- A weight that keeps a flooded pool robot heavy side down: 0.35 to 0.45 kg, as low as possible, its centre on the middle plane and within 10 mm of y 40.
- Datum: x from the middle plane, y rearward, z up from the pool floor.
- It lies on four chassis posts, 16 mm across, tops at z 22, at x ±80, y 22 and 62. The feet of a sealed box, 8.6 mm across, stand on it at z 25. 4.2 mm screws pass from post to foot and clamp it.
- The box's ribs come down to z 31. The hull's side walls are at x ±128.6.
- Drain slots in the hull's floor end at y -2 and begin again at y 90; they must stay open.
- Always wet, in chlorinated water, without maintenance.
- 30,000 a year.

The stack leaves exactly 3 mm between posts and feet, so the material and the outline make the weight. Aluminium of this size would give under 0.14 kg. Plain steel would do, but it rusts wherever its coating is cut or rubbed. I use stainless 316.

A blank of 200 × 84 mm weighs 200 × 84 × 3 mm³ × 0.008 g/mm³ = 0.40 kg. It lies from y 0 to y 84, between the drain slots, with its centre at y 42. All of it sits under z 25.

The four holes are 6 mm for 4.2 mm screws. That leaves the plate loose enough not to decide where the box sits, and the 8.6 mm feet still bear on a full ring of metal. The corners are rounded by 6 mm.

One compound die pierces and blanks the plate. Then it is tumbled to take off the burrs, and passivated.

The model, in OpenSCAD:

```openscad
// Ballast plate, drawn about its own centre with its underside on z = 0; in the robot that point lies at x 0, y 42, z 22.

$fn = 96;

// Each point, and its mirror image across the middle plane.
function both(points) = [for (p = points, s = [1, -1]) [s * p.x, p.y]];

BOX_FEET = both([[80, 22], [80, 62]]);
BALLAST_Y = 42;
BALLAST_T = 3;
BALLAST_L = 200;
BALLAST_W = 84;
BALLAST_R = 6;
BALLAST_HOLE_D = 6;
BALLAST_HOLES = [for (p = BOX_FEET) [p.x, p.y - BALLAST_Y]];

linear_extrude(BALLAST_T)
    difference() {
        offset(r = BALLAST_R)
            square([BALLAST_L - 2 * BALLAST_R, BALLAST_W - 2 * BALLAST_R], center = true);
        for (p = BALLAST_HOLES)
            translate(p)
                circle(d = BALLAST_HOLE_D);
    }
```
